- Holds the electrical socket into which a robot arm is plugged, on top of its hollow column.
- Datum: the column's axis and the flat top of its steel head, 19 mm thick.
- The head has a Ø70 opening. The arm's foot leaves a free space of Ø142 above it.
- Socket: body Ø22 through a panel, flange Ø28 above, nut 27 mm across flats below, 30 mm deep.
- An air hose, Ø6, comes up through the same opening at x = +22 mm and needs room to be pulled through and bent.
- Plugging force: about 60 N, by hand, when the arm is fitted or removed.
- Dry and closed in.
- One per cell, 60 a year. The part goes on after the cables have been drawn up the column.

Hose and socket share one opening, so the plate covers only one side of it. I move the socket to x = −15 mm, where the corners of its nut still clear the edge of the Ø70 opening by about 4 mm. The plate stops at x = +5 mm and leaves a gap 30 mm wide for the hose.

It is a flat bridge, 40 mm wide at the socket and 90 mm long, tapering to 12 mm at its ends. Two M4 screws hold it at y = ±39 mm, where the head has 4 mm of metal between hole and opening. The socket's hole is Ø22.3.

The plate spans 64 mm between the edges of the opening. Beside the hole 17.7 mm of width is left, so 60 N bends it with 60 × 64 / 4 / 11.8 = 81 MPa at 2 mm thickness. At 1 mm it would be four times that, and it would bend. Laser-cut galvanised sheet needs no coating in this dry place, and no folding.

The model, in CadQuery:

```python
"""Socket plate. It bridges half of the way through the column's head; the hose passes beside it."""

import cadquery as cq

SOCKET_X = -15
SOCKET_PLATE_T = 2
SOCKET_SCREWS = [(-14, y) for y in (-39, 39)]
BUTTON_HOLE = 22.3
METRIC = {2.5: (0.45, 2.9, 4.5, 2), 3: (0.5, 3.4, 5.5, 2.5), 4: (0.7, 4.5, 7, 3), 5: (0.8, 5.5, 8.5, 4), 6: (1, 6.6, 10, 5), 8: (1.25, 9, 13, 6), 10: (1.5, 11, 16, 8), 12: (1.75, 13.5, 18, 10), 16: (2, 17.5, 24, 14), 20: (2.5, 22, 30, 17)}

(x, y), wide = SOCKET_SCREWS[1], 20
half = [(SOCKET_X + wide, wide), (x + 6, y + 6), (x - 6, y + 6), (SOCKET_X - wide, wide)]
plate = (
    cq.Workplane("XY")
    .polyline(half + [(a, -b) for a, b in reversed(half)])
    .close()
    .extrude(SOCKET_PLATE_T)
    .edges("|Z and (<X or >X)")
    .fillet(5)
    .edges("|Z and (<Y or >Y)")
    .fillet(4)
    .faces(">Z")
    .workplane(origin=(0, 0, SOCKET_PLATE_T))
    .pushPoints([(SOCKET_X, 0)])
    .hole(BUTTON_HOLE)
    .faces(">Z")
    .workplane(origin=(0, 0, SOCKET_PLATE_T))
    .pushPoints(SOCKET_SCREWS)
    .hole(METRIC[4][1])
)

result = plate
```
